Each drive wheel of our indoor delivery robot sits in a sprung steel channel that swings a few degrees. I need the block that carries the swing axis under the base plate.

Measure from the plate's underside. The axis is level, runs across the robot and lies 36.5 mm down. The plate is 4 mm thick and offers two 6.6 mm holes, 22 mm apart along the axis and centred over the block. The channel straddles the block with 42 mm between its cheeks; its floor is 31.5 mm below the axis. A coil spring begins 37 mm behind the axis. A 10 mm pin turns in two flanged plastic bushes, 12 mm outside, 10 mm long overall, with flanges 18 x 1 mm that rub on the cheeks. A bush sees up to 480 N when the wheel skids sideways. The wheel must not wander sideways by more than about a millimetre. We need 240 a year.

The side play sets the width. Between cheeks 42 mm apart stand two 1 mm flanges, so a 39 mm block leaves 1 mm in all.

I saw it from 6061-T6 flat bar, 30 mm deep and 50 mm high; three holes in a jig finish it, and aluminium needs no coat indoors. The 12 mm bore is reamed right through in one pass, so both bushes line up, and its edges are chamfered 0.4 mm to lead them in. It leaves 9 mm of metal in front and behind and 7.5 mm below. The bottom stays 18 mm above the channel's floor, ample for the swing. At 480 N a bush carries 480 / (10 x 9) = 5.3 MPa, modest for plastic.

Two M6 threads, 16 mm deep, take screws from above through the plate. They end 14.5 mm short of the bore.

The part in CadQuery (millimetres):

```python
"""Pivot block. Its top at z = 0, its bore along x."""

import cadquery as cq

BASE_Z = 100
TAP_DEEP = {4: 10, 5: 13, 6: 16, 8: 18}  # blind threads
WHEEL_D = 127
AXLE_Z = WHEEL_D / 2
PIVOT_BLOCK = (39, 30, 50)
PIVOT_PITCH = 22
BUSH = (12, 10, 18, 1)

block = (
    cq.Workplane("XY", origin=(0, 0, -PIVOT_BLOCK[2]))
    .box(*PIVOT_BLOCK, centered=(True, True, False))
    .faces(">X")
    .workplane(origin=(0, 0, AXLE_Z - BASE_Z))
    .hole(BUSH[0])
    .edges("%CIRCLE")
    .chamfer(0.4)
    .faces(">Z")
    .workplane(origin=(0, 0, 0))
    .rarray(PIVOT_PITCH, 1, 2, 1)
    .hole(6, TAP_DEEP[6])  # M6
)

result = block
```
